- One of a pair of posts that carry the front of a heavy vessel.
- Datum: the top of the floor plate, and the post's axis. "Inner" is the side toward the vessel.
- Vessel: a level bracket, 140 square, leaves the inner face with its top at 3,700. It brings 16 kN, 290 from the axis.
- Partner post: 510 away, joined by cross members 140 tall, centred at 1,915 and 2,825.
- Lift bracket: two M12 screws at x = ±30, height 460, clamp it to the inner face.
- Lift shelf, welded to the inner face of one post: brings 10 kN, 135 from the axis, but only while the vessel's bracket brings 11 kN.
- Floor scanner: two M6 at x = ±35, height 130, inner face.
- Stop button: two M4 on the outer face, at (-20, 1,348) and (20, 1,402).
- Indoors. 12 a year.

A load that hangs 290 mm to one side wants a section that is stiff both ways and has flat faces to weld to. I take square hollow section, 140 x 140 x 8 in S355, as wide as the bracket. It is sawn to 3,715, which leaves 15 mm above the bracket for its weld.

The moment is at most 16 kN x 0.29 m = 4.6 kN m. Taken undiminished down to the holes at 460, the weakest section, it gives about 40 MPa with the direct load.

A nut inside a closed section can't be reached. So the inner wall has two holes of 13.5 for the lift bracket's screws, and the outer wall two of 24, through which screws and key go in. Scanner and stop button are light, and their threads are tapped straight into the 8 mm wall. Both posts are drilled alike in one jig, so either fits either place.

CAD program (build123d, mm):

```python
"""Front column."""

from build123d import *

FLOOR_TO_SEAL = 2750
LUG_H = 1000
COLUMN = 140
COLUMN_WALL = 8
COLUMN_CORNER = 20
SOLE_T = 25
SEAT_T = 25
BRACKET_TOP = FLOOR_TO_SEAL + LUG_H - SEAT_T
FRONT_TOP = BRACKET_TOP + 15
LIFT_PLATE_T = 25
SCREW_L = 2000
SCREW_TOP_H = -225
FOOT_SCREWS = ((-30, -15), (30, -15))
KEY_HOLE = 24
LOW_PLATE_H = SCREW_TOP_H - SCREW_L - LIFT_PLATE_T
STOP_Z = 1400
STOP_SCREWS = ((-20, -27), (20, 27))
SCANNER_Z = 50
SCANNER_SCREWS = ((-35, 105), (35, 105))
CLEAR = {4: 4.5, 6: 6.6, 8: 9, 10: 11, 12: 13.5, 16: 17.5, 20: 22}


def pin(d, at, along, long):
    """A round boss, or the room of a hole."""
    return Solid.make_cylinder(d / 2, long, Plane(at, z_dir=along))


def box_section(wide, tall, wall, corner, long):
    with BuildPart() as piece:
        with BuildSketch():
            RectangleRounded(wide, tall, corner)
            RectangleRounded(wide - 2 * wall, tall - 2 * wall, corner - wall, mode=Mode.SUBTRACT)
        extrude(amount=long)
    return piece.part


COLUMN_TAPS = [(6, x, SCANNER_Z + z) for x, z in SCANNER_SCREWS]  # both posts are drilled in one jig
COLUMN_HOLES = [(d, side, x, FLOOR_TO_SEAL + LOW_PLATE_H + z) for x, z in FOOT_SCREWS for d, side in ((CLEAR[12], -1), (KEY_HOLE, 1))]


def column(top):
    with BuildPart() as piece:
        add(box_section(COLUMN, COLUMN, COLUMN_WALL, COLUMN_CORNER, top - SOLE_T))
        add([pin(d, (x, 0, z - SOLE_T), (0, -1, 0), COLUMN) for d, x, z in COLUMN_TAPS], mode=Mode.SUBTRACT)
        add([pin(d, (x, 0, z - SOLE_T), (0, side, 0), COLUMN) for d, side, x, z in COLUMN_HOLES], mode=Mode.SUBTRACT)
    return piece.part


with BuildPart() as piece:
    add(column(FRONT_TOP))
    add([pin(4, (x, 0, STOP_Z + z - SOLE_T), (0, 1, 0), COLUMN) for x, z in STOP_SCREWS], mode=Mode.SUBTRACT)

result = piece.part
```
